This is the spine of a lying linear axis. Heights count from its underside, widths from its centre line, lengths from the rails' middle; it runs from −279.5 to +305.5 mm. Two guide rails, 15 mm wide, lie 25 mm high at ±40 mm, each with eight M4 at 60 mm pitch. Bearing housings share those seats: M5 at −274, −255, 241 and 284 mm, 5 mm dowels at −264.5 and 254 mm. A 44 mm wide carriage keel runs between, down to 10 mm. Three slot sensors stand 16 mm high on one side, 54.6 mm out, at −247.5, −203.5 and 80.5 mm, with leads outboard. A 2 mm thick flag on the carriage runs through them, 53.5 to 55.5 mm out and down to 23.5 mm; with the end buffers fully pressed it reaches from −265.5 to 98.5 mm. Side covers fix at ±65.5 mm, an end cap on M4 at ±49 mm. The frame has M6 at ±49 mm or M5 from above at ±20 mm, and two 8 mm dowels. In a crash each block loads its rail with roughly 4 kN. We need 1,200 a year.

Everything here runs lengthwise, and 1,200 pieces are about 700 m of profile, so I extrude it in 6063-T6, saw it, mill the underside and the seats, and anodise it. Both seats and their holes are cut in one holding, which keeps rails and housings at one height.

Each seat is a 25 mm high block with a 12 by 11 mm void. The void saves metal and still leaves 9.5 mm of thread above it. One rail lies against a 2.5 mm high shoulder; the other shoulder stands 0.3 mm clear, so that rail can be set to the carriage.

The channel between is 54 mm wide, 5 mm clear of the keel on each side, over a 5 mm floor. M5 heads sink 1.5 mm into the floor and end at 8.5 mm, under the keel. Outboard, an 8 mm groove takes the leads, and a 4 mm upstand, 40 mm high, carries the side cover. One frame dowel gets a round hole, the other a slot.

The model, in CadQuery:

```python
"""Base."""

import cadquery as cq

UP = (0, 0, 1)
DOWN = (0, 0, -1)
TO_CAP = (-1, 0, 0)
SIDES = (-1, 1)
PITCH = {3: 0.5, 4: 0.7, 5: 0.8, 6: 1, 12: 1, 16: 1.5}
CLEAR = {3: 3.4, 4: 4.5, 5: 5.5}
COUNTERBORE = {3: 6, 4: 8, 5: 10}
RUN_OUT = 3  # pitches of drilled hole under a blind thread
LEAD_IN = 0.5
HALF_W = 67.5
SEAM_Z = 10.5
STROKE = 300
TRAVEL_MAX = 148.5
TRAVEL_MIN = TRAVEL_MAX - STROKE
LIMIT_OVER = 1  # the limit sensors trip this far outside the range
RAIL_Y = 40
RAIL_W = 15
RAIL_PITCH = 60
RAIL_HOLES = 8
RAIL_XS = [(k - (RAIL_HOLES - 1) / 2) * RAIL_PITCH for k in range(RAIL_HOLES)]
FLOAT = 0.3  # the near rail stands this far off its shoulder, and is set to the carriage
BASE_X, BASE_L = -279.5, 585
BASE_MID = BASE_X + BASE_L / 2  # the underside's holes lie evenly about it, and its threads between the sensor pockets
FLOOR_Z, CHANNEL_Y, SEAT_Z, LEDGE_Z = 5, 27, 25, 27.5
DATUM_Y = RAIL_Y + RAIL_W / 2
GROOVE_Y, GROOVE_Z = 53.5, 9  # way of the sensor leads and the flag
UPSTAND_Y, UPSTAND_T, UPSTAND_Z = 61.5, 4, 40
VOID_Y, VOID_W, VOID_Z, VOID_H = 37, 12, 10, 11
MOUNT_Y, MOUNT_PITCH, MOUNT_THREAD = 49, 120, 9
MOUNT_HOLES = [(BASE_MID + k * MOUNT_PITCH, s * MOUNT_Y, 0) for s in SIDES for k in range(-2, 3)]
BOLT_Y, BOLT_SINK = 20, 1.5  # M5 cap screws bolt the module down from above; their heads pass under the keel
BOLT_HOLES = [(BASE_MID + (k + 0.5) * MOUNT_PITCH, s * BOLT_Y, FLOOR_Z) for s in SIDES for k in range(-2, 2)]
LOCATOR_X, LOCATOR_D, LOCATOR_SLOT = 180, 8, 4  # an H7 hole and a slot for the machine's dowels
SIDE_LINE_Z = 35.5
SIDE_X = BASE_MID
SIDE_SCREW_XS = (-240, 249)  # from the cover's middle
CARRIAGE_L = 125
NUT_X = -CARRIAGE_L / 2
FOOT_Z = 35
DOWEL_D = 5
DOWEL_L = 16
DOWEL_SLOT = 1
DOWEL_DEEP = DOWEL_L - (FOOT_Z - SEAT_Z)  # a dowel stops on the floor of its hole, flush with the foot
DRIVE_X = 233
DRIVE_SCREW_XS = (8, 51)
DRIVE_DOWEL_X = 21
IDLE_X = -243
IDLE_SCREW_XS = (-12, -31)
IDLE_DOWEL_X = -21.5
CAP_SCREW_Y = 49
CAP_SCREW_Z = 20
CAP_THREAD = 10
SENSOR_Y = -54.6
SENSOR_Z = 16
SENSOR_W = 13.2
SENSOR_H = 12
SENSOR_HOLE_X = 8
SENSOR_HOLE_Y = 3.9
SENSOR_THREAD = 6
POCKET_END = 15.5
POCKET_R = 4.5
REBATE_Y, REBATE_Z, REBATE_W, REBATE_OVER = -51.5, 21.5, 6, 18  # the flag's way, past both limits to the end of the buffers' stroke
FLAG_TIP_X = -6.5
FLAG_TIP_L = 26
FAR_LIMIT_X = NUT_X + FLAG_TIP_X - FLAG_TIP_L + TRAVEL_MIN - LIMIT_OVER
HOME_X = FAR_LIMIT_X + 44
NEAR_LIMIT_X = NUT_X + FLAG_TIP_X + TRAVEL_MAX + LIMIT_OVER
SENSOR_XS = (FAR_LIMIT_X, HOME_X, NEAR_LIMIT_X)
SENSOR_HOLES = [(x + i * SENSOR_HOLE_X, SENSOR_Y + SENSOR_HOLE_Y, SENSOR_Z) for x in SENSOR_XS for i in SIDES]


def on_seats(xs, z, origin=0):
    """Places on both rail seats' centre lines."""
    return [(origin + x, s * RAIL_Y, z) for s in SIDES for x in xs]


FOOT_SCREW_XS = [IDLE_X + x for x in IDLE_SCREW_XS] + [DRIVE_X + x for x in DRIVE_SCREW_XS]
FOOT_DOWEL_XS = [IDLE_X + IDLE_DOWEL_X, DRIVE_X + DRIVE_DOWEL_X]
CAP_HOLES = [(BASE_X, s * CAP_SCREW_Y, CAP_SCREW_Z) for s in SIDES]
UPSTAND_HOLES = {s: [(SIDE_X - s * x, s * (UPSTAND_Y + UPSTAND_T), SIDE_LINE_Z) for x in SIDE_SCREW_XS] for s in SIDES}


def both_sides(far, near=None):
    """A closed outline from its +y half, and from its -y half where that differs."""
    return [*far, *[(-y, *rest) for y, *rest in reversed(near or far)]]


def bore(body, spots, out, d, depth, lead_in=0):
    """Flat-bottomed holes into a face that looks along out."""
    into = cq.Vector(*out) * -1
    hole = cq.Workplane(obj=cq.Solid.makeCylinder(d / 2, depth, dir=into))
    if lead_in:
        hole = hole.union(cq.Workplane(obj=cq.Solid.makeCone(d / 2 + lead_in, d / 2, lead_in, dir=into)))
    return body.cut(cq.Workplane("XY").pushPoints(spots).eachpoint(lambda loc: hole.val().moved(loc)))


def tapped(body, spots, out, size, depth):
    """Blind threads with their drilled run-out."""
    body = bore(body, spots, out, size, depth)
    return bore(body, spots, out, size - PITCH[size], depth + RUN_OUT * PITCH[size])


def half_section(shoulder):
    """The +y half of the base's profile, as corners (y, z) or (y, z, radius)."""
    return [(HALF_W, 0), (HALF_W, SEAM_Z, 0.5), (UPSTAND_Y + UPSTAND_T, SEAM_Z), (UPSTAND_Y + UPSTAND_T, UPSTAND_Z, 0.5),
            (UPSTAND_Y, UPSTAND_Z, 0.5), (UPSTAND_Y, GROOVE_Z, 1), (GROOVE_Y, GROOVE_Z, 1), (GROOVE_Y, LEDGE_Z, 0.5), (shoulder, LEDGE_Z),
            (shoulder, SEAT_Z), (CHANNEL_Y, SEAT_Z), (CHANNEL_Y, FLOOR_Z, 2)]


section = both_sides(half_section(DATUM_Y), half_section(DATUM_Y + FLOAT))
base = cq.Workplane("YZ", origin=(BASE_X, 0, 0)).polyline([c[:2] for c in section]).close().extrude(BASE_L)
for radius in (0.5, 1, 2):
    corners = [c[:2] for c in section if len(c) == 3 and c[2] == radius]
    base = (
        base.edges("|X")
        .filter(lambda e: any(abs(e.Center().y - y) < 1e-3 and abs(e.Center().z - z) < 1e-3 for y, z in corners))
        .fillet(radius)
    )
voids = (
    cq.Workplane("YZ", origin=(BASE_X, 0, 0))
    .pushPoints([(s * VOID_Y, VOID_Z) for s in SIDES])
    .rect(VOID_W, VOID_H)
    .extrude(BASE_L)
    .edges("|X")
    .fillet(1)
)
base = base.cut(voids)

into_void = SEAT_Z - VOID_Z
base = bore(base, on_seats(RAIL_XS, SEAT_Z), UP, 4, into_void)
base = bore(base, on_seats(FOOT_SCREW_XS, SEAT_Z), UP, 5, into_void)
base = bore(base, [(x, RAIL_Y, SEAT_Z) for x in FOOT_DOWEL_XS], UP, DOWEL_D, DOWEL_DEEP, LEAD_IN)
base = bore(base, [(x, RAIL_Y, SEAT_Z) for x in FOOT_DOWEL_XS], UP, DOWEL_D - 0.2, DOWEL_DEEP + 1)

# the far dowel places a housing; the near one squares it in a slot
dowel_slots = (
    cq.Workplane("XY", origin=(0, 0, SEAT_Z))
    .pushPoints([(x, -RAIL_Y) for x in FOOT_DOWEL_XS])
    .slot2D(DOWEL_SLOT + DOWEL_D, DOWEL_D, 90)
    .extrude(-DOWEL_DEEP)
)
base = base.cut(dowel_slots)

# sensor pockets, open toward the groove
pockets = (
    cq.Workplane("XY", origin=(0, 0, SENSOR_Z))
    .pushPoints([(x, -DATUM_Y - FLOAT - SENSOR_W / 2) for x in SENSOR_XS])
    .rect(2 * POCKET_END, SENSOR_W)
    .extrude(SENSOR_H)
    .edges("|Z")
    .fillet(POCKET_R)
)
base = base.cut(pockets)

rebate = (
    cq.Workplane("XY", origin=((FAR_LIMIT_X + NEAR_LIMIT_X) / 2, REBATE_Y - REBATE_W / 2, REBATE_Z))
    .slot2D(NEAR_LIMIT_X - FAR_LIMIT_X + 2 * REBATE_OVER + REBATE_W, REBATE_W)
    .extrude(LEDGE_Z - REBATE_Z)
)
base = base.cut(rebate)

base = tapped(base, SENSOR_HOLES, UP, 3, SENSOR_THREAD)
base = tapped(base, MOUNT_HOLES, DOWN, 6, MOUNT_THREAD)
base = bore(base, BOLT_HOLES, UP, COUNTERBORE[5], BOLT_SINK)
base = bore(base, BOLT_HOLES, UP, CLEAR[5], FLOOR_Z)
base = bore(base, [(BASE_MID + LOCATOR_X, 0, 0)], DOWN, LOCATOR_D, FLOOR_Z, LEAD_IN)
locator_slot = (
    cq.Workplane("XY", origin=(BASE_MID - LOCATOR_X, 0, 0))
    .slot2D(LOCATOR_SLOT + LOCATOR_D, LOCATOR_D)
    .extrude(FLOOR_Z)
)
base = base.cut(locator_slot)
base = tapped(base, CAP_HOLES, TO_CAP, 4, CAP_THREAD)
for s in SIDES:
    base = bore(base, UPSTAND_HOLES[s], (0, s, 0), 3, UPSTAND_T)

result = base
```
